- Inside a turbomolecular pump, the motor's and sensor's leads cross the floor of the base under a spinning rotor. This part keeps them down.
- Datum: the pump's axis and that floor. Hold the leads 58 mm from the axis, where they run straight outward.
- Leads: seven with PTFE insulation, in a bundle 4.2 mm across. They leave the 90 mm motor column 6 mm above the floor.
- Rotor: its skirt, 158 mm inside and 168 mm outside, turns at 27,000 rpm with its edge 20 mm above the floor. The leads pass beneath it.
- Floor: flat aluminium between diameters of 90 and 160 mm. It may be drilled 10 mm deep.
- Fore-vacuum, with baking at up to 120 °C. No pocket may trap air.
- Quantity: 120 a year.

A lead that rises 20 mm meets the skirt at 0.084 m x 2,827 rad/s = 237 m/s, so the bundle is pinned to the floor 21 mm before it reaches the skirt.

The clamp is a small bridge, 26 x 10 x 7 mm. A channel 4.2 mm wide and deep in its underside matches the bundle, so the leads are held without being crushed when the bridge is screwed down to the floor. The channel is open at both ends and traps no air.

Two M3 screws stand 8 mm either side of the middle, clear of the channel. Their heads are 3 mm high and sit in 3.5 mm counterbores, so nothing stands above the block. The screws are drilled through to vent their blind holes.

PEEK gives off little gas, withstands the 120 °C bake and is kinder to PTFE insulation than a metal edge. At 120 a year it is milled from stock, as a mould wouldn't pay.

The part in build123d (millimetres):

```python
"""Lead clamp. It holds the motor and sensor leads down, clear of the rotor's skirt.

Its origin is on the floor under its middle, 58 mm from the pump's axis; y points outward along the leads, and z up.
"""

from collections import namedtuple
from build123d import *

Screw = namedtuple("Screw", "size length")


def corners(x, y):
    return [(x / 2, y / 2), (-x / 2, y / 2), (-x / 2, -y / 2), (x / 2, -y / 2)]


CLEAR = {3: 3.4, 4: 4.5, 5: 5.5, 6: 6.6, 8: 9, 10: 11, 12: 13.5}
SINK = {3: 6.5, 4: 8, 5: 10, 6: 11, 8: 14, 10: 18}
CENTRE = [(0, 0)]
LEAD_CLAMP = (26, 10, 7)
LEAD_BUNDLE = 4.2
LEAD_CLAMP_HOLES, LEAD_CLAMP_SCREW, LEAD_CLAMP_SEAT = [(-8, 0), (8, 0)], Screw(3, 10), 3.5


def outline(points, on=Plane.XY):
    with BuildSketch(on) as sketch:
        with BuildLine():
            Polyline(*[point[:2] for point in points], close=True)
        make_face()
        for x, y, radius in (point for point in points if len(point) == 3):
            fillet(sketch.vertices().sort_by_distance((x, y, 0))[0], radius)
    return sketch.sketch


def prism(points, z0, z1, on=Plane.XY, mode=Mode.ADD):
    return extrude(outline(points, on.offset(z0)), z1 - z0, dir=on.z_dir, mode=mode)


def block(x0, x1, y0, y1, z0, z1, on=Plane.XY, mode=Mode.ADD):
    return prism([(x0, y0), (x1, y0), (x1, y1), (x0, y1)], z0, z1, on, mode)


def disc(d, z0, z1, at=CENTRE, on=Plane.XY, bore=0, mode=Mode.ADD):
    with BuildSketch(on.offset(z0)) as sketch:
        with Locations(*at):
            Circle(d / 2)
            if bore:
                Circle(bore / 2, mode=Mode.SUBTRACT)
    extrude(sketch.sketch, z1 - z0, dir=on.z_dir, mode=mode)


def drill(d, z0, z1, at=CENTRE, on=Plane.XY, bore=0):
    disc(d, z0, z1, at, on, bore, Mode.SUBTRACT)


def counterbore(size, face, seat, through, at=CENTRE, on=Plane.XY):
    drill(SINK[size], face, seat, at, on)
    drill(CLEAR[size], seat, through, at, on)


length, width, height = LEAD_CLAMP
with BuildPart() as piece:
    prism([(x, y, 2) for x, y in corners(length, width)], 0, height)
    block(-LEAD_BUNDLE / 2, LEAD_BUNDLE / 2, -width, width, 0, LEAD_BUNDLE, mode=Mode.SUBTRACT)
    counterbore(LEAD_CLAMP_SCREW.size, height, LEAD_CLAMP_SEAT, 0, LEAD_CLAMP_HOLES)

result = piece.part
```
